This shaft turns the piston's push into drive in a 4.6 cc two-stroke model engine, and carries the fuel mixture back to the crank chamber. Distances run forward from the cylinder axis.
- Stroke 17 mm; the rod's bush has a 5 mm bore, chamfered 0.3 mm at its front mouth, and spans −2.25 to 2.25.
- Bearings: 14 mm bore at 7 to 13, 7 mm bore at 38 to 44. Only the front one may locate the shaft.
- Case bore: 26 mm behind 7, 14 mm between the bearings.
- A 9 mm inlet meets the 14 mm bore's top at 23.2. It opens 35° after bottom centre and shuts 50° after top centre; rotation is anticlockwise from the front.
- A starter disc drives the crankpin through a radial slot, 3.25 mm wide, from −2.6 to −4.4.
- Flywheel: 7 mm seat to 51, 1/4-28 UNF to 60, 5 mm pilot to 73 with an M3 hole.
- 900 N on the crankpin; 25,000 rpm.
- Offset the big end and about a quarter of the 5.9 g that reciprocates.

The crankpin's load and the bearing seats call for a hard skin on a tough core: 16MnCr5, turned, milled, case-hardened 0.4 mm deep and ground. The front threads stay soft.

The pin is 4.96 mm, for 0.04 mm of play. Where its 0.5 mm root fillet begins, bending is 900 × 2 / 12 = 150 MPa. A 3 mm extension enters the starter's slot and stops 0.3 mm short of its floor.

A 10 mm bore passes 79 mm², more than the inlet's 64, and leaves a wall of 2 mm. The window is a flat cut 3.8 mm from the axis, so it stays open for 2 × (57° + 40°) = 194°. It leads the pin by 47.5°, which sets the timing asked for. It also weakens the journal, so this section needs a fatigue test.

The web is 25.2 mm across and cut away beside the pin, which leaves the counterweight opposite. A shoulder seats on the front bearing; the rear one stands 0.15 mm clear.

The part in FreeCAD (millimetres):

```python
"""Crankshaft. Along z, with the crankpin toward +y."""

import math

import FreeCAD as App
import Part
from FreeCAD import Vector

STROKE = 17
THROW = STROKE / 2
PLAY = 0.05
SHAFT_H5 = -0.004
FRONT = 44
JOURNAL_D = 14
REAR_BEARING, FRONT_BEARING, BEARING_W = (14, 25), (7, 19), 6
REAR_BEARING_X, FRONT_BEARING_X = 7, FRONT - BEARING_W
END_FLOAT = 0.15  # the crank's shoulder stands clear of the rear bearing, so that the front one alone locates it
WEB_D, WEB_X, PIN_D, PIN_END, DRIVE_D, DRIVE_END = 25.2, (2.5, 6.7), 5, -2.3, 3, -4.1
PIN_R, PIN_FILLET = (PIN_D - 0.04) / 2, 0.5
PASSAGE_D, PASSAGE_END = 10, 28
WINDOW_X, WINDOW_L, WINDOW_FLOOR, WINDOW_LEAD = 23.2, 10, 3.8, 47.5  # open 194 degrees
FLANK, FLANK_R = [(0, 11.7), (2.4, 11.7), (8, 0), (16, 0), (16, 14), (0, 14)], 4.5  # cut away round the pin, to balance 28% of the reciprocating mass
SEAT_END, THREAD_X, SHAFT_END, TIP_TAP = 51.3, (52.7, 60), 73, 7.5
FLYWHEEL_THREAD, PILOT_D = (6.35, 25.4 / 28), 5  # 1/4-28 UNF and the SG clutch pilot

Z = Vector(0, 0, 1)


def crank_outline():
    seat, cone, shoulder = (REAR_BEARING[0] + SHAFT_H5) / 2, (FRONT_BEARING[0] + SHAFT_H5) / 2, REAR_BEARING_X - END_FLOAT
    journal, thread, pilot = (JOURNAL_D - PLAY) / 2, FLYWHEEL_THREAD[0] / 2, (PILOT_D - 0.02) / 2
    return [(0, SHAFT_END), (pilot - 0.3, SHAFT_END), (pilot, SHAFT_END - 0.3), (pilot, THREAD_X[1]), (thread, THREAD_X[1] - 0.7), (thread, THREAD_X[0] + 0.5), (2.6, THREAD_X[0]), (2.6, SEAT_END),
            (cone - 0.2, SEAT_END), (cone, SEAT_END - 0.2), (cone, FRONT_BEARING_X), (4.8, FRONT_BEARING_X), (4.8, FRONT_BEARING_X - 0.6), (journal - 0.3, FRONT_BEARING_X - 0.6), (journal, FRONT_BEARING_X - 0.9),
            (journal, REAR_BEARING_X + BEARING_W), (seat, REAR_BEARING_X + BEARING_W), (seat, shoulder), (8.4, shoulder), (8.4, WEB_X[1]), (WEB_D / 2, WEB_X[1]),
            (WEB_D / 2, WEB_X[0]), (0, WEB_X[0])]


def spun(outline):
    """An outline revolved about z."""
    points = [Vector(r, 0, z) for r, z in outline]
    return Part.Face(Part.makePolygon(points + points[:1])).revolve(Vector(), Z, 360)


def drilled(d, mouth, end):
    """A blind hole with the drill's point."""
    return spun([(0, mouth), (d / 2, mouth), (d / 2, end), (0, end + 0.3 * d * (1 if end > mouth else -1))])


def finished(d, core, mouth, end, past):
    """A tapped or reamed blind hole, with its core hole drilled a little past it."""
    inward = 1 if end > mouth else -1
    return spun([(0, mouth), (d / 2, mouth), (d / 2, end), (core / 2, end), (core / 2, end + inward * past), (0, end + inward * (past + 0.3 * core))])


def flank():
    points = [Vector(x, y, 0) for x, y in FLANK]
    block = Part.Face(Part.makePolygon(points + points[:1])).extrude(Vector(0, 0, REAR_BEARING_X))
    corner = Vector(*FLANK[2], REAR_BEARING_X / 2)
    edge = min(block.Edges, key=lambda e: e.CenterOfMass.distanceToPoint(corner))
    return block.makeFillet(FLANK_R, [edge])


pin_outline = Part.makePolygon([
    Vector(PIN_R + PIN_FILLET, THROW, WEB_X[0]),
    Vector(0, THROW, WEB_X[0]),
    Vector(0, THROW, DRIVE_END),
    Vector(DRIVE_D / 2, THROW, DRIVE_END),
    Vector(DRIVE_D / 2, THROW, PIN_END),
    Vector(PIN_R, THROW, PIN_END),
    Vector(PIN_R, THROW, WEB_X[0] - PIN_FILLET),
])
pin_fillet = Part.Arc(
    Vector(PIN_R, THROW, WEB_X[0] - PIN_FILLET),
    Vector(PIN_R + PIN_FILLET * (1 - math.sqrt(0.5)), THROW, WEB_X[0] - PIN_FILLET * (1 - math.sqrt(0.5))),
    Vector(PIN_R + PIN_FILLET, THROW, WEB_X[0]),
).toShape()
crankpin = Part.Face(Part.Wire(pin_outline.Edges + [pin_fillet])).revolve(Vector(0, THROW, 0), Z, 360)

window = Part.makeBox(20, 10, WINDOW_L, Vector(-10, WINDOW_FLOOR, WINDOW_X - WINDOW_L / 2))
window.rotate(Vector(), Z, WINDOW_LEAD)

side = flank()
flanks = side.fuse(side.mirror(Vector(), Vector(1, 0, 0))).removeSplitter()

result = (
    spun(crank_outline())
    .cut(flanks)
    .fuse(crankpin)
    .cut(drilled(PASSAGE_D, WEB_X[0], PASSAGE_END))
    .cut(window)
    .cut(finished(3, 2.5, SHAFT_END, SHAFT_END - TIP_TAP, 1))
    .removeSplitter()
)
Part.show(result)
```
